The neck of a hand tool joins two aluminium castings, and this part holds one on the other. x runs from the lip's outer face toward the motor.

- The front casting has a hub 38 mm in diameter, ending at x -0.2, with four M4 threads on a 31 mm circle.
- The rear casting's lip fits round the hub. Its recess leaves 43.6 mm of diameter for this part.
- A 17 mm shaft turns through the middle.
- A ball bearing starts at x 8.3. Before it must fit this part, 1.2 mm spring washers and 4 mm screw heads.
- Clamp force on the lip: 5 kN in all, so that the grip neither rocks nor turns under 25 N m of bending and 15 N m of twist.
- Grease and some damp; 3,000 a year.

A flat ring does this: 43 mm outside, to bear on 2.5 mm of lip, and 20 mm inside, which clears the shaft by 1.5 mm. Four 4.5 mm holes take the screws.

The bearing limits the thickness. Washers and heads use 5.2 of the 8.3 mm, so 2.5 mm leaves 0.6 to spare.

The screws pull at radius 15.5 while the lip holds at 19, so the ring tries to dish. Its moment is 5,000 x 3.5 / 2π = 2.8 N m. Through a hole, 7 mm of width is left, and 6 x 2,785 / (7 x 2.5²) = 380 MPa. Mild sheet would take a set, so I use alloy steel 42CrMo4 tempered to 30 HRC. It dishes by about 0.13 mm at its bore, inside the 0.2 mm gap over the hub. At 5 kN the lip starts to lift on one side at 5,000 x 0.019 / 2 = 47.5 N m and, with 0.15 of friction on both faces, turns at about 30.

The outline is laser cut, tumbled and zinc plated.

The model, in FreeCAD:

```python
"""Retaining washer. The lip's outer face is at z 0, and z runs toward the motor."""

import math

import FreeCAD as App
import Part
from FreeCAD import Vector

CLEAR = {3: 3.4, 4: 4.5, 5: 5.5, 6: 6.6}  # clearance holes, by thread
SPACER_BORE = 20
CLAMP_D = 43
CLAMP_T = 2.5
CLAMP_SCREW_R = 15.5


def clock(r, angle):
    """x and y at that angle from the y axis, anticlockwise."""
    return -r * math.sin(math.radians(angle)), r * math.cos(math.radians(angle))


def make_ring(outside, inside, length):
    return Part.makeCylinder(outside / 2, length).cut(Part.makeCylinder(inside / 2, length))


CLAMP_SCREWS = [clock(CLAMP_SCREW_R, 45 + 90 * k) for k in range(4)]

holes = [Part.makeCylinder(CLEAR[4] / 2, CLAMP_T, Vector(x, y, 0)) for x, y in CLAMP_SCREWS]
washer = make_ring(CLAMP_D, SPACER_BORE, CLAMP_T).cut(holes)

result = washer
Part.show(result)
```
